Water enters a mopping robot at its rear panel, through a socket that has to catch and seal the docking station's spout.

Datum: outer face of the panel, on the port's axis, in mm.

- Panel: 3 mm thick, with a 20.5 mm hole. A standard M20 × 1.5 gland nut, 6 mm high and 26 mm across flats, is at hand.
- Spout: 11.6 mm head with a tapered tip of 8 mm. It arrives up to 8 mm off the axis and swivels as it is guided in.
- Its O-ring, 8.5 × 2 in an 8.7 mm groove, comes to rest 9 mm behind the datum. The tip goes 14.5 mm behind it.
- A check valve with a G1/4 male thread, 8 mm long, and a face seal of 17 mm diameter follows inside.
- The station's face stands 28 mm outside the panel.
- Several dockings a day, always wet, for 1,500 robots a year.

Rubbing contact with a metal spout, always in water, points to acetal: it slides well without grease and doesn't corrode. The socket is round throughout and is turned from rod in two set-ups.

Outside the panel stands a funnel 16 mm long with a 36 mm mouth. The spout's 8 mm tip could miss the axis by 14 mm and still enter, so 8 mm is safe. The cone narrows to the bore over 18 mm, steep enough to stay 12 mm short of the station's face.

The bore is reamed to 12 mm, from 2 to 20 mm behind the datum. That squeezes the O-ring by about 17% and leaves smooth wall on both sides of its resting place.

The funnel's 44 mm flange rests on the panel, and 12 mm of M20 × 1.5 behind it takes panel and nut. Further in, the shank is 18 mm across, so the nut passes over it. Its end is tapped G1/4, 10 mm deep, and gives the valve a flat face to seal on.

CAD program (CadQuery, mm):

```python
"""Fill socket. From the rear panel's outer face: a funnel that leads the spout into a reamed bore, M20 x 1.5 for its nut, and G1/4 for the check valve"""

import cadquery as cq

G_QUARTER = 13.157

SOCKET_THREAD = 20
FUNNEL_D, FUNNEL_L, FUNNEL_MOUTH, SOCKET_BORE, SOCKET_L, SOCKET_SEAL, SOCKET_TAP = 44, 16, 36, 12, 34, 20, 10

bore, r, tap = SOCKET_BORE / 2, SOCKET_THREAD / 2, G_QUARTER / 2

# A profile (radius, z) revolved about z.
profile = [
    (FUNNEL_MOUTH / 2, FUNNEL_L),
    (bore, -2),
    (bore, -SOCKET_SEAL),
    (bore - 0.1, -SOCKET_SEAL),
    (bore - 0.1, SOCKET_TAP - SOCKET_L),
    (tap, SOCKET_TAP - SOCKET_L),
    (tap, -SOCKET_L),
    (9, -SOCKET_L),
    (9, -13),
    (r, -12),
    (r, 0),
    (FUNNEL_D / 2, 0),
    (FUNNEL_D / 2, FUNNEL_L),
]

result = cq.Workplane("XZ").polyline(profile).close().revolve(360, (0, 0, 0), (0, 1, 0))
```
